This is the fixed body of a small upright positioning stage. Datum: underside centre, x toward the drive, z up, in mm.

- Below: 80 square plate, M4 threads on a 70 square, 3 mm dowels 4 proud at (-12.5, -20) and (12.5, 20).
- Two rails 75 x 8.3 x 8, undersides at z 19, backs at y ±17.2, M4 threads underneath at x 0, ±25, y ±20.7.
- The moving table reaches down to z 16. Its M3 screws at x 0, ±25, y 31.7 need a key from below.
- Drive against x 40, axis z 15: M4 screws at y ±23.5, z 6, reaching 7.3 in.
- A nut carrier 26 wide, down to z 6, and a 14 mm nut run along the axis.
- Rubber pins 6 x 20 at x -24 and 19, y ±10.8, tops at z 21.5, stop the carrier with 680 N.
- Key access along y at x -13.5, z 14.
- Later switch: M3 at x -4 and 13, z 5, on side y -40.

Yearly: 300.

The rails must lie parallel, so both seats and their shoulders are milled in one set-up from above. The piece is 6061-T6, anodised.

A central ridge rises to z 23 and gives each rail a 4 mm shoulder. Beside it, ledges 10 high pass under the table and hold counterbored M4 holes for the plate below. Rail screws enter from the underside, and three 4 mm holes let a key through to the table's screws.

The channel is 28 wide with its floor at z 5, which leaves the nut carrier 1 mm at each side and below. Lugs narrow it to 17 behind the pins, so the 14 mm nut still passes. The thinner lugs are 5 thick: 340 N x 3.2 mm over 18 x 5²/6 mm³ gives 15 MPa.

The pins press into 5.5 mm seats, 3.5 deep, which grip them without glue and leave 1.5 mm of floor.

The model, in FreeCAD:

```python
"""Base."""

from math import radians, tan

import FreeCAD as App
import Part
from FreeCAD import Vector

LEAD_IN = 0.3
DRILL_POINT = 140
COARSE_PITCH = {2.5: 0.45, 3: 0.5, 4: 0.7}


class Drilling:
    """A hole: d holds to depth, its drill goes on to drilled. seat is a counterbore's (diameter, depth)."""

    def __init__(self, d, depth, drill, drilled, through=False, seat=(), lead_in=LEAD_IN):
        self.d = d
        self.depth = depth
        self.drill = drill
        self.drilled = drilled
        self.through = through
        self.seat = seat
        self.lead_in = lead_in


def plain(d, depth, seat=(), lead_in=LEAD_IN):
    return Drilling(d, depth, d, depth, True, seat=seat, lead_in=lead_in)


def tapped(d, depth, lead_in=0.2):
    pitch = COARSE_PITCH[d]
    return Drilling(d, depth, round(d - pitch, 2), depth + 2 * pitch, lead_in=lead_in)


def reamed(d, depth):
    return Drilling(d, depth, round(d - 0.2, 1), depth + 0.6)


SIDE = 80
AXIS_Z = 15
STROKE = 25
OVERTRAVEL = 1
CARRIAGE_X = -9.5
CORNER_BREAK = 0.5
BOLT_SQUARE = 70
CORNERS = [(i * BOLT_SQUARE / 2, k * BOLT_SQUARE / 2) for i, k in ((-1, -1), (1, -1), (1, 1), (-1, 1))]
RAIL_HEIGHT = 8
RAIL_HOLE_PITCH, RAIL_HOLE_FROM_BACK = 25, 3.5
RAIL_HOLE_XS = (-RAIL_HOLE_PITCH, 0, RAIL_HOLE_PITCH)
WAY_WIDTH, WAY_Y, WAY_Z = 18, 26.2, 23
INNER_BACK, OUTER_BACK = WAY_Y - WAY_WIDTH / 2, WAY_Y + WAY_WIDTH / 2
OUTER_RAIL_SCREWS = [(x, k * (OUTER_BACK - RAIL_HOLE_FROM_BACK)) for k in (-1, 1) for x in RAIL_HOLE_XS]
BLOCK_X = 6.5
SWITCH_HOLE = tapped(3, 4)
LEDGE_Z, RIDGE_HALF = 10, 25.8
BASE_SEAT_Z = WAY_Z - RAIL_HEIGHT / 2
SHOULDER_Z = 23
CHANNEL_HALF, CHANNEL_Z = 14, 5
CORNER_HOLE = plain(4.5, LEDGE_Z, seat=(8.5, 6), lead_in=0)
INNER_RAIL_SCREWS = [(x, k * (INNER_BACK + RAIL_HOLE_FROM_BACK)) for k in (-1, 1) for x in RAIL_HOLE_XS]
INNER_RAIL_HOLE = plain(4.5, BASE_SEAT_Z, seat=(7.5, 4.4), lead_in=0)  # from the underside
KEY_HOLES = OUTER_RAIL_SCREWS[3:]  # before the stage goes on its bracket, a key tightens the preloaded rail through these
KEY_HOLE = plain(4, LEDGE_Z)
BASE_SWITCH_XS, BASE_SWITCH_Z = (-4, 13), 5
BASE_DOWELS = [(k * 12.5, k * 20) for k in (-1, 1)]
DOWEL_D, DOWEL_LENGTH = 3, 8
SLIP_FIT = 0.03
DOWEL_HOLE = reamed(DOWEL_D + SLIP_FIT, DOWEL_LENGTH / 2 + 0.5)
BLOCK_LENGTH = 28
LEG_THICKNESS = 10
NUT_SEAT = LEG_THICKNESS - BLOCK_LENGTH / 2
NUT_LOCK_X = NUT_SEAT - 6.5
NUT_LOCK_Z = -1
LOCK_ACCESS = plain(4, RIDGE_HALF - CHANNEL_HALF)  # through the base's ridge, under the carriage's wall, to the nut's set screw
BUFFER_D = 6
BUFFER_SUNK = 3.5
BUFFER_GRIP = 0.5
LUG_HALF, LUG_LENGTH, LUG_ROOT = 8.5, 5, 3.2
STOP_XS = [BLOCK_X + NUT_SEAT - LEG_THICKNESS / 2 + i * (STROKE / 2 + OVERTRAVEL + LEG_THICKNESS / 2 + BUFFER_D / 2) for i in (-1, 1)]
BUFFERS = [(x, k * (CHANNEL_HALF - LUG_ROOT)) for x in STOP_XS for k in (-1, 1)]
BUFFER_HOLE = plain(BUFFER_D - BUFFER_GRIP, BUFFER_SUNK, lead_in=0)
FLANGE_SCREWS = [(k * 23.5, -9) for k in (-1, 1)]
FLANGE_THREAD = tapped(4, 9)


def cone(d, angle=DRILL_POINT):
    """The length of a drill's point."""
    return d / 2 / tan(radians(angle / 2))


def polygon(points):
    """A face from its corners."""
    return Part.Face(Part.makePolygon(points + points[:1]))


def turned(outline):
    """A solid about Z from its (radius, z) outline."""
    face = polygon([Vector(r, 0, z) for r, z in outline])
    return face.revolve(Vector(0, 0, 0), Vector(0, 0, 1), 360)


def cavity(hole):
    """What a hole takes away: its mouth is at z = 0, and it runs down."""
    r, mouth = hole.d / 2, hole.seat[0] / 2 if hole.seat else hole.d / 2
    outline = [(0, 0), (mouth + hole.lead_in, 0)]
    if hole.lead_in:
        outline += [(mouth, -hole.lead_in)]
    if hole.seat:
        outline += [(mouth, -hole.seat[1]), (r, -hole.seat[1])]
    outline += [(r, -hole.depth)]
    if hole.through:
        return turned(outline + [(0, -hole.depth)])
    return turned(outline + [(hole.drill / 2, -hole.depth), (hole.drill / 2, -hole.drilled), (0, -hole.drilled - cone(hole.drill))])


def holes(hole, mouths, outward=(0, 0, 1)):
    """A pattern of holes whose mouths lie at these points, on faces that look outward."""
    one = cavity(hole)
    turn = App.Rotation(Vector(0, 0, 1), Vector(*outward))
    return [one.transformed(App.Placement(Vector(*mouth), turn).toMatrix()) for mouth in mouths]


def at_z(z, places):
    return [(x, y, z) for x, y in places]


def square():
    """The corners of the stage's square, with their breaks."""
    h, c = SIDE / 2, SIDE / 2 - CORNER_BREAK
    return [(-c, -h), (c, -h), (h, -c), (h, c), (c, h), (-c, h), (-h, c), (-h, -c)]


BASE_SCREW_MOUTHS = [(SIDE / 2, y, AXIS_Z + z) for y, z in FLANGE_SCREWS]
LOCK_ACCESS_MOUTH = (CARRIAGE_X + BLOCK_X + NUT_LOCK_X, -RIDGE_HALF, AXIS_Z + NUT_LOCK_Z)
BASE_SWITCH_MOUTHS = [(x, -SIDE / 2, BASE_SWITCH_Z) for x in BASE_SWITCH_XS]


def channel_outline():
    """The screw's channel from above: wide where the block runs and at the motor end, narrow between the lugs. It runs to both ends."""
    first, last, end = STOP_XS[0] - LUG_ROOT, STOP_XS[1] + LUG_ROOT, SIDE / 2
    half = [(-end, LUG_HALF), (first, LUG_HALF), (first, CHANNEL_HALF), (last, CHANNEL_HALF), (last, LUG_HALF),
            (last + LUG_LENGTH, LUG_HALF), (last + LUG_LENGTH, CHANNEL_HALF), (end, CHANNEL_HALF)]
    return [(x, -y) for x, y in half] + half[::-1]


steps = [(INNER_BACK - LEAD_IN, SHOULDER_Z), (INNER_BACK, SHOULDER_Z - LEAD_IN), (INNER_BACK, BASE_SEAT_Z),
         (RIDGE_HALF, BASE_SEAT_Z), (RIDGE_HALF, LEDGE_Z), (SIDE / 2, LEDGE_Z), (SIDE / 2, 0)]
profile = steps + [(-y, z) for y, z in reversed(steps)]
base = polygon([Vector(-SIDE / 2, y, z) for y, z in profile]).extrude(Vector(SIDE, 0, 0))
base = base.common(polygon([Vector(x, y, 0) for x, y in square()]).extrude(Vector(0, 0, SHOULDER_Z))).removeSplitter()
base = base.makeChamfer(CORNER_BREAK, [e for e in base.Edges if e.CenterOfMass.z < 0.01])

channel = polygon([Vector(x, y, CHANNEL_Z) for x, y in channel_outline()]).extrude(Vector(0, 0, SHOULDER_Z - CHANNEL_Z))
# the upright edges at the lugs' roots
roots = [e for e in channel.Edges
         if e.BoundBox.ZLength > 1
         and abs(abs(e.CenterOfMass.y) - CHANNEL_HALF) < 0.01
         and abs(e.CenterOfMass.x) < SIDE / 2 - 1]
base = base.cut(channel.makeFillet(LUG_ROOT, roots))

base = base.cut(holes(CORNER_HOLE, at_z(LEDGE_Z, CORNERS)))
base = base.cut(holes(BUFFER_HOLE, at_z(CHANNEL_Z, BUFFERS)))
base = base.cut(holes(INNER_RAIL_HOLE, at_z(0, INNER_RAIL_SCREWS), (0, 0, -1)))
base = base.cut(holes(KEY_HOLE, at_z(0, KEY_HOLES), (0, 0, -1)))
base = base.cut(holes(DOWEL_HOLE, at_z(0, BASE_DOWELS), (0, 0, -1)))
base = base.cut(holes(FLANGE_THREAD, BASE_SCREW_MOUTHS, (1, 0, 0)))
base = base.cut(holes(SWITCH_HOLE, BASE_SWITCH_MOUTHS, (0, -1, 0)))
base = base.cut(holes(LOCK_ACCESS, [LOCK_ACCESS_MOUTH], (0, -1, 0)))

result = base.removeSplitter()
Part.show(result)
```
